A heavy instrument tilts between two fork arms on two of these pins, 120 a year. Each is fixed in an adapter on the instrument and turns in its arm. Distances are from the adapter's outer face, positive into the arm.

- Adapter: 48 mm thick, with a 32 mm bore. On the instrument's side there is a recess 45 mm wide and 10 deep. A rail covers it, so nothing may stand out.
- Arm: two bronze bushes of 30 mm bore, from 1 to 35 and from 65 to 99. The outer one ends in a flange.
- On that flange lie a washer 3 mm thick with a 12.5 mm hole and a thrust bearing 4 mm thick. Then comes a hand knob with an M12 thread 18 mm deep. Tightening it must pull the adapter towards the arm, to brake the tilt.
- Loads: 6 kN sideways at the nearer bush, 2.5 kN along the axis.

The nearer bush's middle is 18 mm from the adapter, so 6 kN bend the pin with 108 Nm. At 30 mm diameter that is 41 MPa, and plain C45, turned from bar and blackened, is enough.

In the adapter the pin is 32.06 mm, a press fit in the 32 mm bore. A 44 mm head, 9.5 mm thick, rests in the recess half a millimetre below its rim. The knob's pull therefore goes through the head, and the press fit only has to stop the pin from turning. The larger seat also lets the 30 mm journal slide through the bore before the pressing starts.

The journal ends at 98, 1 mm short of the outer bush's flange. Without that gap the washer would land on the pin, and the knob would clamp nothing. Beyond it an M12 end reaches to 122 and stays 2 mm off the bottom of the knob's thread. Its 9.2 mm neck carries 2.5 kN at 38 MPa.

The part in build123d (millimetres):

```python
"""Tumble pin. Pressed through the adapter; the knob on its M12 end draws the adapter against the friction ring."""

from build123d import *

TIP_H = 90
TUMBLE_PIN_D = 30
TUMBLE_BUSH = (38, 30, 46, 4)
FRICTION_RING = (48, 80, 5)
ADAPTER = (280, 84, 48)


def turned(profile, places=(Location(),), mode=Mode.ADD):
    """Revolves an outline of (diameter, z) about z at each place."""
    outline = Face(Wire.make_polygon([(d / 2, 0, z) for d, z in profile]))
    with Locations(*places):
        add(Solid.revolve(outline, 360, Axis.Z), mode=mode)


TUMBLE_GRIP = FRICTION_RING[2] + TIP_H + TUMBLE_BUSH[3]
TUMBLE_HEAD = (44, 10)

d, low, top = TUMBLE_PIN_D, TUMBLE_HEAD[1] - ADAPTER[2], TUMBLE_GRIP - 1
with BuildPart() as pin:
    turned([(0, low - TUMBLE_HEAD[1] + 0.5), (TUMBLE_HEAD[0], low - TUMBLE_HEAD[1] + 0.5), (TUMBLE_HEAD[0], low), (d + 2.06, low), (d + 2.06, -2), (d - 0.05, -1), (d - 0.05, top - 1), (d - 2.05, top),
            (9.2, top), (9.2, top + 4), (12, top + 4), (12, top + 22.6), (9.2, top + 24), (0, top + 24)])

result = pin.part
```
